In a pool cleaner, a sealed box passes down through an opening in a flat filter. Dirt must not slip past between the two.

The datum is the underside of a shoulder that runs round the box.
- Below the shoulder the box measures 100 × 144 mm, with corners of 24 mm radius. The shoulder is 3 mm wide.
- The top of the filter's inner rim lies 3 mm below the shoulder, give or take 0.5 mm. It begins 0.5 mm from the box's wall and is 2.4 mm wide.
- The filter is taken out at every cleaning, and the seal must stay on the box.
- No wet adhesive may be used.
- Pool water; 50,000 a year.

A gap that varies by a millimetre needs something much softer than solid rubber, or it would push the filter down. I use closed-cell foam, which doesn't soak up dirty water, 4 mm thick. In the nominal gap of 3 mm it is squeezed by a quarter; at the limits by 0.5 and 1.5 mm, so it always touches and never goes solid.

The ring's inside is 100 × 144 mm with 24 mm corners, so it locates itself on the box. It is 4 mm wide, which covers the filter's whole rim out to 2.9 mm with some room for error. It overhangs the shoulder by about 1 mm, but most of its width is held.

The foam is self-adhesive on one face and stays on the box when the filter comes away. Being flat, it is cut whole with a steel-rule die, without a joint that could leak.

The part in CadQuery (millimetres):

```python
"""Filter seal, not yet squeezed: z = 0 is its underside, toward the filter; its self-adhesive top, at z = 4, lies on the box's shoulder."""

import cadquery as cq

FOAM_W = 4
FOAM_T = 4
BOX_CORNER = (26, 48)  # centre of its corner radii
BOX_LOW_R = 24


def box_block(r):
    """Block of the foam's thickness with the dry box's outline with corner radius r."""
    return (
        cq.Workplane("XY")
        .box(
            2 * (BOX_CORNER[0] + r),
            2 * (BOX_CORNER[1] + r),
            FOAM_T,
            centered=(True, True, False),
        )
        .edges("|Z")
        .fillet(r)
    )


result = box_block(BOX_LOW_R + FOAM_W).cut(box_block(BOX_LOW_R))
```
